Design the soft working surface of a robot vacuum's floor roller, which beats and sweeps dirt toward an inlet 52 mm wide, behind the middle of the roller. It sits for good on a nylon core 153 mm long, 22 mm across at mid-length and tapering to 20.4 at both ends. The roller's axis runs 19 mm above the floor at 1,200 rpm, inside a hood of 20.5 mm radius, and its drive gives 0.045 N m. The surface should wipe hard floors lightly, give way to cables and rug edges, and let hair be pulled off; 200,000 a year.

A thermoplastic elastomer can be injected straight over the core, so nothing has to be glued or pulled on.

A skin 24.6 mm across covers the core, 1.3 mm thick in the middle and 2.1 at the ends. Four blades, 1.4 mm thick, stand 7.5 mm out of it to radius 19.8. That dips 0.8 mm below the floor line and clears the hood by 0.7. At the tips the drive gives 0.045 / 0.0198 = 2.3 N.

Each blade is a V: from the middle it twists 50 degrees forward toward both ends. The ends touch first and push dirt inward to the inlet. A blade touches the floor over about 33 degrees of turn, so with the twist some part of it wipes for 83 of every 90 degrees, and the roller hardly thumps.

The twist costs four slides that draw out between the blades. There are no bristles to hold hair.

CAD program (build123d, mm):

```python
"""Roller blades. z runs along the roller's axis from mid-length; seen from +z, the roller turns counter-clockwise."""

import math
from build123d import *

DRAFT = 0.6
ROLLER_R = 19.8
ROLLER_L = 153
BLADES = 4
BLADE_TWIST = 50


def cut(*tools):
    add(list(tools), mode=Mode.SUBTRACT)


def rectangle(x0, x1, y0, y1, r=0):
    with BuildSketch() as sketch:
        with Locations(((x0 + x1) / 2, (y0 + y1) / 2)):
            RectangleRounded(abs(x1 - x0), abs(y1 - y0), r) if r else Rectangle(abs(x1 - x0), abs(y1 - y0))
    return sketch.face()


def rod(x, y, d, z0, z1):
    return Solid.make_cylinder(d / 2, abs(z1 - z0), Plane((x, y, min(z0, z1))))


def peg(x, y, d, z0, z1, draft=DRAFT):
    """A round boss, or a core pin, that is d across at z0 and narrows toward z1."""
    return Solid.make_cone(d / 2, d / 2 - math.tan(math.radians(draft)) * abs(z1 - z0), abs(z1 - z0), Plane((x, y, z0), x_dir=(1, 0, 0), z_dir=(0, 0, z1 - z0)))


def core_body():
    return peg(0, 0, 22, 0, ROLLER_L / 2) + peg(0, 0, 22, 0, -ROLLER_L / 2)


reach = ROLLER_L / 2 - 1
blade = Solid.extrude_linear_with_rotation(rectangle(11.3, ROLLER_R, -0.7, 0.7), (0, 0, 0), (0, 0, reach), BLADE_TWIST)
with BuildPart() as blades:
    add(rod(0, 0, 24.6, -reach - 0.5, reach + 0.5))
    add([Rot(0, 0, (k + 0.5) * 360 / BLADES - BLADE_TWIST / 2) * half for k in range(BLADES) for half in (blade, blade.mirror(Plane.XY))])
    cut(core_body())

result = blades.part
```
